Design the block at the centre of our robot's wrist. The roll reducer turns it, and a yoke bends round it by ±130°.

Origin: the crossing of roll and bend axes; x forward, y left.

- Rear: the roll reducer's output at x = -187, pilot 140 mm, sixteen M8 on a 110 mm circle.
- Right: the bend reducer's output at y = -56, pilot 100 mm, sixteen M8 on a 118 mm circle.
- Left: a 50 x 72 x 12 bearing behind a 7 mm seal, from y = 62 inwards. The yoke's cheek turns at y = 66.
- On the roll axis run shafts in bearings of 62 mm outside (x = -187 to -173) and 55 mm (x = -80 to -70).
- At the centre, a pair of mitre gears 89 mm across. They go in from the right.
- Fully bent, the yoke's edge passes 51 mm above or below the roll axis at x = -144, and 75 mm at x = -165. Ahead it stays 72 mm from the bend axis. Fully bent, the ridge between its cheeks, rounded to a radius of 33 mm, comes within 47.4 mm of the roll axis, at x = -67.

Each axis gives 1,000 N m, 2,500 at peak. Grease inside. 1,000 a year.

Two reducers, a bearing and a gear room in so little space leave thin sections round many threads. I choose ductile iron for its strength and stiffness, cast in sand with cores for the hollow.

Round the bend axis the body is a hub of 58 mm radius, 14 mm clear of the yoke. At the right reducer's face it widens to 68 mm, which leaves about 4 mm. Behind it a neck only 88 mm high leads to the rear flange, and lets the bent yoke's edge pass with about 7 mm to spare. The flange's sloping front leaves it less than 3 mm, which has to be checked on the first castings. The yoke's ridge passes the neck by only 3 mm. The slope from the neck up to the hub runs from x = -58 to -36, above and below. If it lay 4 mm further back, it would leave the ridge only 1 mm, and two castings can vary by more than that. Where it is, the ridge has 3 mm there too, and 5.5 mm of wall is left over the gear room. The ridge's 3 mm, like the gap at the flange, has to be checked on the first castings. The neck is 109 mm wide and bored 55 mm; 2,500 N m gives it some 20 MPa.

The gear room is open to the right at 96 mm, so one mitre gear enters first and the other comes in with the bend reducer. The left seat is 72 mm across and 19 mm deep for bearing and seal, with 10 mm of wall round it.

All seats are machined after casting, since the gears' mesh depends on how they line up. A plug in front gives access to the shaft's end and to the grease.

CAD program (CadQuery, mm):

```python
"""Wrist body."""

import math
import cadquery as cq

X, Y, Z = (1, 0, 0), (0, 1, 0), (0, 0, 1)
STOCK = 3  # machining stock on castings
LEAD_IN = 0.5  # chamfer on seats, spigots and shaft ends
H6 = 0.01
DRILL_POINT = 140
OVER = STOCK + 2

FOREARM_L = 1225
ROLL_X = 1005
ROLL_OUTPUT_X = ROLL_X + 33 - FOREARM_L
WRIST_FLANGE = [(0, -193), (76, -193), (76, -169), (42, -141), (0, -141)]  # radius, x
WRIST_SIDE, WRIST_HUB_R, WRIST_NECK_Y = [(-160, 44), (-58, 44), (-36, 57), (0, 58)], 58, (-52, 57)  # the slope clears the bent yoke's ridge by 3
WRIST_ROOM = [(0, -194), (23, -194), (23, -71), (30, -71), (32, -56), (46.5, -43), (46.5, -4), (0, -4)]
SUPPORT_BEARING, WRIST_SEAL = (50, 72, 12), (50, 72, 7)  # the left cheek hangs on this bearing, behind its seal
SCREW_D, SCREW_PITCH, SCREW_L, SCREW_GRIP = 8, 1.25, 80, 68
SCREW_DEPTH = math.ceil(SCREW_L - SCREW_GRIP + 2 * SCREW_PITCH)


def facing(origin, way, x=X):
    """A workplane at origin whose z points the given way."""
    return cq.Workplane(cq.Plane(origin, x, way))


def spun(at, points):
    """The profile of (radius, z) revolved, at each point of the workplane."""
    solid = cq.Workplane("XZ").polyline(points).close().revolve(360, (0, 0), (0, 1)).val()
    return at.eachpoint(lambda loc: solid.moved(loc), useLocalCoordinates=True)


def point_of(d):
    """The height of a drill's point."""
    return d / 2 / math.tan(math.radians(DRILL_POINT / 2))


def seat(at, d, depth):
    """A fitted bore with a lead-in."""
    r = d / 2
    return spun(at, [(0, 0.1), (r + LEAD_IN, 0.1), (r + LEAD_IN, 0), (r, -LEAD_IN), (r, -depth), (0, -depth)])


def tapped(at, d, pitch, depth):
    r, core, drilled = d / 2, (d - pitch) / 2, depth + 2 * pitch
    return spun(at, [(0, 1), (r, 1), (r, -depth), (core, -depth), (core, -drilled), (0, -drilled - point_of(2 * core))])


def zero_mark(at):
    """One of two dots that stand in line when their axis is at zero."""
    return spun(at, [(0, 1), (2, 1), (2, -2), (0, -2 - point_of(4))])


ROLL_AXIS, BEND_AXIS = facing((0, 0, 0), X, Y), facing((0, 0, 0), Y)
FLANGE_FACE = facing((ROLL_OUTPUT_X - 3, 0, 0), (-1, 0, 0), Y)
ROLL_OUTPUT = FLANGE_FACE.workplane(offset=-3)
BEND_OUTPUT, SUPPORT_FACE = facing((0, -56, 0), (0, -1, 0)), facing((0, 62, 0), Y)
WRIST_PORT = facing((WRIST_HUB_R - 1, 0, 0), X, Y)  # also lets a key reach the twist shaft's screw

# skin of the casting
corners = [(x, -z) for x, z in WRIST_SIDE] + WRIST_SIDE[::-1]
side = (
    cq.Sketch()
    .polygon([*corners, corners[0]])
    .circle(WRIST_HUB_R)
    .clean()
    .vertices(cq.selectors.BoxSelector((-100, -100, -1), (-20, 100, 1)))
    .fillet(24)
)
skin = (
    cq.Workplane("XZ", origin=(0, WRIST_NECK_Y[1], 0))
    .placeSketch(side)
    .extrude(WRIST_NECK_Y[1] - WRIST_NECK_Y[0])
    .faces("|Y")
    .edges("not |Z")
    .fillet(16)
    .union(spun(ROLL_AXIS, WRIST_FLANGE))
    .union(BEND_OUTPUT.workplane(offset=STOCK).circle(68).extrude(-24))
    .union(SUPPORT_FACE.workplane(offset=STOCK).circle(46).extrude(-20))
)

# room inside the casting
shoulder = SUPPORT_BEARING[1] / 2 - STOCK
blank = (
    skin
    .cut(spun(ROLL_AXIS, WRIST_ROOM))
    .cut(spun(BEND_AXIS, [(0, -62), (48, -62), (48, 30), (shoulder, 39), (shoulder, 68), (0, 68)]))
)

# faces and bores
bored = (
    blank
    .cut(FLANGE_FACE.circle(158 / 2).extrude(OVER))
    .cut(seat(FLANGE_FACE, 140, 3))  # carrier pilot
    .cut(seat(ROLL_OUTPUT, 62 + H6, 14))  # rear bearing seat
    .cut(seat(ROLL_OUTPUT.workplane(offset=-14), 55 + H6, 104))  # front bearing seat
    .cut(BEND_OUTPUT.circle(142 / 2).extrude(OVER))  # reducer face
    .cut(seat(BEND_OUTPUT, 100, 4))  # carrier pilot
    .cut(SUPPORT_FACE.circle(104 / 2).extrude(OVER))  # bearing face
    .cut(seat(SUPPORT_FACE, SUPPORT_BEARING[1] + H6, WRIST_SEAL[2] + SUPPORT_BEARING[2]))
    .cut(WRIST_PORT.circle(18 / 2).extrude(OVER))  # grease port seat
)

# screw holes, grease port and zero marks
result = (
    bored
    .cut(tapped(ROLL_OUTPUT.polarArray(110 / 2, 11.25, 360, 16), SCREW_D, SCREW_PITCH, SCREW_DEPTH))
    .cut(tapped(BEND_OUTPUT.polarArray(118 / 2, 11.25, 360, 16), SCREW_D, SCREW_PITCH, SCREW_DEPTH))
    .cut(tapped(WRIST_PORT, 10, 1, 12))
    .cut(zero_mark(facing((-180, -WRIST_FLANGE[1][0], 0), (0, -1, 0))))
    .cut(zero_mark(facing((0, 36, WRIST_HUB_R), Z)))
)
```
